- Carries five leads, 3 to 7 mm thick, along a lift carriage to its front. Four of them come from a cable chain behind a column.
- Datum: midway between two M4 threads, 70 mm apart, in the carriage plate's inner face. Rear is toward the chain; outward is toward the column.
- Chain bracket: bolts to an upright face 213 mm to the rear, on two M6 screws 20 mm outward, at heights 26 and 46 mm.
- Leads leave 220 mm to the front.
- Room, except at the chain: 15 mm up, and 50 mm inward to a moving arm.
- The column and the chain's fixed side stand still, from 4 mm outside the plate's face plane outward, and reach 112 mm to the rear. The duct passes them.
- A limit switch, 90 mm to the front, passes 2 mm outside the plate's face plane and must see flat metal there.
- Motion: 904 mm vertically at 100 mm/s.
- 50 a year.

One folded sheet can be tray, chain mount and switch target together. I use 2 mm 5052, laser-cut, folded three times and anodised.

The main length is a channel 25 mm wide. Its 28 mm web lies on the plate, and a 14 mm lip keeps the leads in. The top is 8 mm above the screws, 7 mm below the limit, and half the inward room stays free. The web's outer face lies in the plate's plane, so the switch sees it directly.

Four slots of 7 x 3 mm in the web take cable ties. Toward the rear the web stops, so the leads can turn outward. There the floor widens and folds up into a tab 32 mm wide with two 6.6 mm holes for the chain bracket. Two 4.5 mm holes hold the duct on the plate.

CAD program (FreeCAD, mm):

```python
"""Left duct. The origin lies in the plate's inner face, 80 to the front of the brief's datum and 20 below it; +y is to the rear, and +x is inward once the part is mirrored."""

import math
import FreeCAD as App
import Part
from FreeCAD import Vector

CLEAR = {3: 3.4, 4: 4.5, 5: 5.5, 6: 6.6, 8: 9}
P = 30
HALF = 510
COLUMN_Y = 80
COLUMN_PITCH = 140
BACK_Y = COLUMN_Y + COLUMN_PITCH / 2
SLIDER_H = 25
LIFT_PLATE = (104, 250, 10)
REACH_BOLTS = 35
REACH_U = HALF - SLIDER_H - LIFT_PLATE[2]
DUCT, DUCT_T, DUCT_Z, DUCT_Y = (25, 28, 14), 2, 1412, (-140, 175)  # width, web and lip; thickness; height of its underside above the floor; the web's ends
DUCT_SCREW_Z, DUCT_TIES, TIE_SLOT = 20, (-130, -60, 10, 155), (7, 3)
LIFT_CHAIN_R = 48
LIFT_CHAIN_Z = (970, 1468)
CHAIN_BRACKET = (32, 56, 4)
BRACKET_SCREWS = 20
BRACKET_WAY = 16
X = Vector(1, 0, 0)
Y = Vector(0, 1, 0)


def drill(shape, d, depth, points, way):
    return shape.cut([Part.makeCylinder(d / 2, depth, p, way) for p in points])


def strip(points, t, r, normal):
    """The section of a bent sheet, from the corners of its middle line."""
    bend = r + t / 2
    ways = [(b - a).normalize() for a, b in zip(points, points[1:])]
    sides, starts, finishes = [], [], []
    for side in (t / 2, -t / 2):
        edges = []
        start = points[0] + normal.cross(ways[0]) * side
        starts.append(start)
        # every bend is square
        for p, u, v in zip(points[1:], ways, ways[1:]):
            nu, nv = normal.cross(u), normal.cross(v)
            a = p - u * bend + nu * side
            b = p + v * bend + nv * side
            centre = p + (v - u) * bend
            middle = centre + ((u - v) * bend + (nu + nv) * side) * (1 / math.sqrt(2))
            edges += [Part.LineSegment(start, a).toShape(), Part.Arc(a, middle, b).toShape()]
            start = b
        finish = points[-1] + normal.cross(ways[-1]) * side
        edges.append(Part.LineSegment(start, finish).toShape())
        finishes.append(finish)
        sides.append(edges)
    far_end = Part.LineSegment(finishes[0], finishes[1]).toShape()
    near_end = Part.LineSegment(starts[1], starts[0]).toShape()
    return Part.Face(Part.Wire(sides[0] + [far_end] + sides[1][::-1] + [near_end]))


def slot(y, z, length, width):
    r, h = width / 2, (length - width) / 2
    a, b = Vector(0, y - h, z - r), Vector(0, y + h, z - r)
    c, d = Vector(0, y + h, z + r), Vector(0, y - h, z + r)
    return Part.Face(Part.Wire([
        Part.LineSegment(a, b).toShape(),
        Part.Arc(b, Vector(0, y + h + r, z), c).toShape(),
        Part.LineSegment(c, d).toShape(),
        Part.Arc(d, Vector(0, y - h - r, z), a).toShape(),
    ]))


DUCT_SCREWS = [(COLUMN_Y + i * REACH_BOLTS, DUCT_Z + DUCT_SCREW_Z) for i in (-1, 1)]
LIFT_CHAIN_U, DUCT_TAB_Y = HALF - P / 2, BACK_Y + P / 2 + 2 * (BRACKET_WAY + LIFT_CHAIN_R)

(wide, web, lip), t, (near, far) = DUCT, DUCT_T, DUCT_Y
x, half, z = LIFT_CHAIN_U - REACH_U, CHAIN_BRACKET[0] / 2, LIFT_CHAIN_Z[1] - DUCT_Z
end = DUCT_TAB_Y - 4 * t

section = [(-t / 2, web), (-t / 2, t / 2), (t / 2 - wide, t / 2), (t / 2 - wide, lip)]
channel = strip([Vector(u, near, v) for u, v in section], t, t, Y).extrude(Y * (end - near))
channel = channel.cut(Part.makeBox(3 * t, end - far, web, Vector(-3 * t, far, 0)))

corners = [(-3 * t, end - 45), (x + half, end - 20), (x + half, end), (-3 * t, end)]
arm = Part.Face(Part.makePolygon([Vector(u, v, 0) for u, v in corners + corners[:1]])).extrude(Vector(0, 0, t))

section = [(end, t / 2), (DUCT_TAB_Y + t / 2, t / 2), (DUCT_TAB_Y + t / 2, z + BRACKET_SCREWS)]
tab = strip([Vector(x - half, u, v) for u, v in section], t, t, X).extrude(X * (2 * half))
channel = channel.fuse(arm).fuse(tab).removeSplitter()

channel = drill(channel, CLEAR[6], t, [Vector(x, DUCT_TAB_Y, z + i * BRACKET_SCREWS / 2) for i in (-1, 1)], Y)
channel = drill(channel, CLEAR[4], t, [Vector(0, y, DUCT_SCREW_Z) for y, _ in DUCT_SCREWS], X * -1)
channel = channel.cut([slot(y, DUCT_SCREW_Z, *TIE_SLOT).extrude(X * -t) for y in DUCT_TIES])
channel = channel.removeSplitter().mirror(Vector(0, 0, 0), X)

result = channel
Part.show(result)
```
